When the operator of a measuring station winds its feed spindle fully back, this part, fixed to the spindle, must meet the bronze nut and end the travel. Counting inward from the nut's end face, which is 16 mm across with a 9.5 mm threaded bore and lies 0.6 mm deep in a 16 mm hole in the wall, the spindle is 7.97 mm in diameter with a 3 mm cross hole at 4 mm for a spring pin 14 mm long, the wedge that the spindle pushes begins at 17 mm, and other parts leave a space 24 mm across beyond the wall. A hard twist on the dial can press the faces together with up to 3 kN, the place is greased and at room temperature, and 100 stations a year take one each.

Up to 3 kN has to pass from the spindle through one 3 mm pin into the nut, and the part must go on after the nut, so it is a separate ring held by that pin. It is turned from free-cutting steel bar, which is cheap to machine and strong enough.

The outside is 15 mm. That clears the 16 mm hole in the wall, which the ring enters by 0.6 mm, and covers the 14 mm pin, so its ends do not stand out. With an 8 mm bore the wall is 3.5 mm thick. The pin reaches 3 mm into it on each side and bears on it with 3,000 / (2 × 3 × 3) = 167 MPa, below the steel's yield.

The ring is 10 mm long with the cross hole 4 mm from the nut's side. The 2.5 mm of steel between hole and face is squeezed against the nut and cannot tear out. The face itself presses on the bronze with about 33 MPa.

The part in OpenSCAD (millimetres):

```openscad
// Stop collar. z = 0 is the face toward the wedge; the face that meets the nut is on top, at z = COLLAR_T.
// The names in _X are places along the spindle, growing inward from the nut.

$fn = 96;

EDGE = 0.3;
NUT_X = -59.5;
NOSE_D = 8;
SPIGOT_L = 4.5;
COLLAR_D = 15;
COLLAR_T = 10;
CROSS_PIN_X = -51;
CROSS_PIN_D = 3;
COLLAR_X = NUT_X + SPIGOT_L + COLLAR_T;
eps = 0.01;

// Rod along z with both rims chamfered
module chamfered_rod(d, h, c) {
    rotate_extrude()
        polygon([
            [0, 0],
            [d / 2 - c, 0],
            [d / 2, c],
            [d / 2, h - c],
            [d / 2 - c, h],
            [0, h]
        ]);
}

module collar() {
    difference() {
        chamfered_rod(COLLAR_D, COLLAR_T, EDGE);

        // Bore
        translate([0, 0, -eps])
            cylinder(d = NOSE_D, h = COLLAR_T + 2 * eps);

        // Cross pin hole, through both walls
        translate([0, 0, COLLAR_X - CROSS_PIN_X])
            rotate([90, 0, 0])
                cylinder(d = CROSS_PIN_D, h = COLLAR_D + 2, center = true);
    }
}

collar();
```
